A hinged battery lid on a vehicle's fender needs a finger hold on its outer side, near the middle of its 612 mm length. The lid is 2 mm sheet with its edges folded down 13 mm to the deck. From the lid's side to the edge of the body there are 11.5 mm, and nothing may stick out beyond that. The lid weighs about 3 kg and is lifted with gloves on, in the wet; a hard tug may reach 200 N. One per vehicle makes 20 a year.

The smooth folded edge gives fingers nothing to hold, and a bow handle would not fit in 11.5 mm. I drew a flat plate with a finger opening, welded to the lid's side: 84 × 53 × 4 mm, laser-cut from S235 like the sheet it joins.

Its opening, 60 × 30 mm and just above the lid, takes two gloved fingers, at about 25 mm each. The 4 mm thickness leaves 7.5 mm to the body's edge. The lowest 11 mm lie on the lid's side and clear the deck by 2 mm, so the plate never stops the lid from closing. The edges are rounded by 1 mm for gloves, except the lower ones, which are welded.

A plain bar, flush with the lid's top, would give no hold on the shut lid. Gloved fingertips don't fit into the 2 mm gap under it, so they would catch its 4 mm ledge only once the lid had been eased up at its end. So the plate stands 42 mm above the lid's top. That leaves a bar 12 mm high over the opening. A 200 N tug at its middle gives at most 200 × 60 / 4 = 3,000 N mm on 4 × 12² / 6 = 96 mm³, or 91 with the edges rounded. That is 33 MPa, where S235 yields at 235. Pulled straight outward, 36 mm above the lid, the same tug puts 7,200 N mm on the two 12 mm uprights. They have 2 × 12 × 4² / 6 = 64 mm³, or 61 with the edges rounded, so that is 118 MPa. That pull would bend open a weld under the plate alone. So there are two welds, each along 84 mm: one in the groove between the plate and the lid's rounded top edge, and one under the plate, ground down to 1.5 mm to stay clear of the deck. The pull acts 47 mm above the lower weld, and the upper one lies about 8 mm above it. So the upper one takes 200 × 47 / 8 = 1,175 N, which is 7 MPa on a 2 mm throat.

The part in CadQuery (millimetres):

```python
"""Hatch tab."""

import cadquery as cq

TAB_SIZE = (84, 11, 4)  # length, height on the lid's side, thickness
TAB_RISE, TAB_OPENING = 42, (60, 30)  # above the lid's top; for two gloved fingers
TAB_CORNER, TAB_EDGE = 5, 1

lid_top = TAB_SIZE[1] / 2  # y = 0 is the middle of the part on the lid's side

opening = (
    cq.Workplane("XY", origin=(0, lid_top, 0))
    .box(*TAB_OPENING, TAB_SIZE[2], centered=(True, False, True))
    .edges("|Z")
    .fillet(TAB_CORNER)
)

tab = (
    cq.Workplane("XY", origin=(0, -lid_top, 0))
    .box(TAB_SIZE[0], TAB_SIZE[1] + TAB_RISE, TAB_SIZE[2], centered=(True, False, True))
    .edges("|Z and >Y")
    .fillet(TAB_CORNER)
    .cut(opening)
)

# the lower edges stay square for the weld
tab = tab.faces("|Z").edges("not <Y").fillet(TAB_EDGE)

result = tab
```
